Two small springs push a robot vacuum's bumper forward after each knock; at two per robot that makes 200,000 a year. Each is held by one 2.2 screw on an upright face that is 10 wide, with the screw in its middle. Take the screw as the origin, Y sideways toward the robot's flank, X forward out of the face. The bumper's inside touches the spring at about y 32.4, x 2.1, and moves back 4 mm. A ledge 3.1 below the screw can keep the spring from turning. At rest each spring should still push with about 0.5 N, and at the end of travel with no more than 3 N, so that light touches trip the switches. It rubs on plastic, in dust and damp air, for the robot's life.

A flat leaf does this with one screw and no guide, where a coil spring would need a seat at both ends. Stainless 301 strip is springy as rolled and does not rust, so it is only blanked and bent.

The leaf is 0.3 thick and 6 wide, so its lower edge lies 0.1 above the ledge. It bends freely from the end of the face, 27.4 from the bumper. With I = 6 × 0.3³ / 12 = 0.0135 mm⁴, its rate is 3 × 185,000 × 0.0135 / 27.4³ = 0.36 N/mm.

As fitted, the arm leans out by 4°. The tool bends it about 4° further, which is 1.8 mm at the tip. That gives 0.65 N at rest and 0.36 × 5.8 = 2.1 N at the end. The stress there is 2.1 × 27.4 / 0.09 = 640 MPa, well within hard-rolled 301.

The last 4 mm turn back by 40°, so a smooth bend slides on the bumper and not a cut edge.

CAD program (FreeCAD, mm):

```python
"""Bumper spring, drawn as fitted, before the tool's further 4 degrees. Here X runs toward the robot's flank and Z forward out of the face; the origin is the strip's end on the face, and the screw is at X 4."""

import FreeCAD as App
import Part
from FreeCAD import Vector
from math import cos, radians, sin

SMALL_CLEAR = 2.5


def polar(r, angle):
    return Vector(r * cos(radians(angle)), 0, r * sin(radians(angle)))


def folded(runs, angles, thick, radius):
    """Edge view of a strip that starts at the origin along +X with its metal toward +Z: straight runs with bends between."""
    point, heading, lower, upper = Vector(0, 0, 0), 0, [], []
    first = Part.LineSegment(point, point + polar(thick, 90)).toShape()
    for run, angle in zip(runs, [*angles, 0]):
        for side, t in ((lower, 0), (upper, thick)):
            start = point + polar(t, heading + 90)
            side.append(Part.LineSegment(start, start + polar(run, heading)).toShape())
        point = point + polar(run, heading)
        if angle:
            arm = radius + thick if angle > 0 else -radius
            centre = point + polar(arm, heading + 90)
            for side, t in ((lower, 0), (upper, thick)):
                side.append(Part.Arc(*[centre + polar(arm - t, heading + f * angle - 90) for f in (0, 0.5, 1)]).toShape())
            heading += angle
            point = centre + polar(arm, heading - 90)
    last = Part.LineSegment(point + polar(thick, heading + 90), point).toShape()
    return Part.Face(Part.Wire([first, *upper, last, *reversed(lower)]))


LEAF_STRIP = ([10, 26.2, 4], [4, -40], 0.3, 1.5, 6, [(4, SMALL_CLEAR)])


def strip(runs, angles, thick, radius, wide, punched):
    profile = folded(runs, angles, thick, radius)
    piece = profile.translated(Vector(0, -wide / 2, 0)).extrude(Vector(0, wide, 0))
    for x, d in punched:
        piece = piece.cut(Part.makeCylinder(d / 2, 2, Vector(x, 0, -1)))
    return piece


result = strip(*LEAF_STRIP)
Part.show(result)
```
